- Seals the lead's way out of a servo's case, and the case joint that the lead passes through. Rain, mud and dust outside; 30,000 a year.
- Datum: outer face of the end wall, at the height of the joint.
- Opening: 6.0 mm wide and 2.6 mm high, centred on the joint, half in each case piece. The wall is 2.15 mm thick beside and below it, and 1.1 mm above it.
- Lead: flat, three cores of Ø1.6 mm side by side at 1.6 mm pitch. It gets bent and tugged in use.
- Joint: the lower piece has a neck of 38.0 x 17.9 mm with corners of 1.8 mm radius. Round it runs a triangular groove with two legs of 0.85 mm, closed by a 45° face.
- The lower piece is fitted last, with this part already in it. It slides up the lead, which is by then soldered to the board inside.

The opening cuts right through the joint, so a separate sealing ring and a separate grommet would leave a leak where they meet. I mould them as one piece of silicone, and the ring has no ends.

The ring is a 0.6 mm cord round the neck. The groove has room for a circle of only 0.50 mm, so closing the case squeezes it by 17%.

In the wall the body is 6.3 x 2.9 mm, 0.15 mm oversize on every side. Flanges of 7.8 x 3.6 mm lie against both faces of the wall, 1.7 mm thick outside and 0.9 mm inside, so a tug on the lead can't pull the grommet through. The inner flange bears on the wall beside and below the opening, but not above it. The flanges don't hold the lead itself: with them alone, a hard tug would slide it through the grommet and load its soldered joints. So a cable tie 2.5 mm wide is pulled tight round the lead before the lower piece slides up, at the place where the inner flange comes to lie against it, with its head below the lead. With a strap about 1 mm thick it measures 6.8 mm across the 4.8 mm lead, too wide for the 6.0 mm opening, so the wall takes the tug through the flange. Outside, a nose tapers to 6.0 x 2.7 mm and ends 5 mm from the wall, which spreads the lead's bend.

The way through follows the three cores and the web between them at their own size, so the grommet slides along the lead until the case is closed. Then the opening presses it onto the lead: the 0.65 mm of silicone over and under the cores is squeezed to 0.5 mm, by 23%. Above the lead this acts over only 1.1 mm of its length, and the tightness has to be tested. It is compression moulded, parted at the middle of the ring, and a slide forms the lead's way.

The model, in build123d:

```python
"""Grommet. It is moulded in one with the case joint's ring, so that this seal has no ends.

The origin is under the middle of the case's base, with z up. The brief's datum is at x = END and z = BAND_LOW, and the lead leaves toward +x.
A cable tie, fitted round the lead against the inner flange's face at x = GROMMET_INNER[0], holds the lead against a tug.
"""

from build123d import *

LENGTH, WIDTH, CORNER = 40.3, 20.2, 1.0
END = LENGTH / 2
BAND_LOW = 5.8
NECK_INSET = 1.15
NECK_CORNER = 1.8
CORD = 0.6
CORE_D, CORE_WEB = 1.6, 0.7  # the lead is one flat ribbon: three round cores with a web between them
GROMMET_FLANGE, GROMMET_FLANGE_THICK, GROMMET_ROOT, GROMMET_TIP, GROMMET_END = (7.8, 3.6), 1.7, (6.6, 3.0), (6.0, 2.7), 25.2
GROMMET_NOTCH, GROMMET_SQUEEZE, GROMMET_INNER = (6.0, 2.6), 0.15, (17.1, 18.0)


def outline(inset=0.0):
    """The case's plan, or a line of its joints that lies so far inside it."""
    with BuildSketch() as plan:
        RectangleRounded(LENGTH - 2 * inset, WIDTH - 2 * inset, NECK_CORNER + NECK_INSET - inset if inset else CORNER)
    return plan.sketch


def across(x):
    """A plane square to the lead, where it leaves the case."""
    return Plane.YZ.offset(x).shift_origin((x, 0, BAND_LOW))


def lead_hole(end):
    with BuildPart() as hole:
        with BuildSketch(across(GROMMET_INNER[0])):
            with GridLocations(CORE_D, 0, 3, 1):
                Circle(CORE_D / 2)
            Rectangle(2 * CORE_D, CORE_WEB)
        extrude(amount=end - GROMMET_INNER[0])
    return hole.part


def make_case_seal():
    """The joint's ring: a round cord, moulded to the neck's outline."""
    path = outline(NECK_INSET - CORD / 2).wire()
    with BuildPart() as seal:
        with BuildSketch(Plane(path @ 0, z_dir=path % 0)):
            Circle(CORD / 2)
        sweep(path=path)
    return seal.part


with BuildPart() as grommet:
    for low, high in (GROMMET_INNER, (END, END + GROMMET_FLANGE_THICK)):
        with BuildSketch(across(low)):
            RectangleRounded(*GROMMET_FLANGE, 0.5)
        extrude(amount=high - low)
    fillet(grommet.faces().sort_by(Axis.X)[-1].edges(), 0.3)
    with BuildSketch(across(GROMMET_INNER[1])):
        RectangleRounded(*(size + 2 * GROMMET_SQUEEZE for size in GROMMET_NOTCH), 0.3)
    extrude(amount=END - GROMMET_INNER[1])
    for x, size, corner in ((END + GROMMET_FLANGE_THICK, GROMMET_ROOT, 1.3), (GROMMET_END, GROMMET_TIP, 1.25)):
        with BuildSketch(across(x)):
            RectangleRounded(*size, corner)
    loft()
    add(Pos(Z=BAND_LOW + CORD / 2) * make_case_seal())
    add(lead_hole(GROMMET_END), mode=Mode.SUBTRACT)

result = grommet.part
```
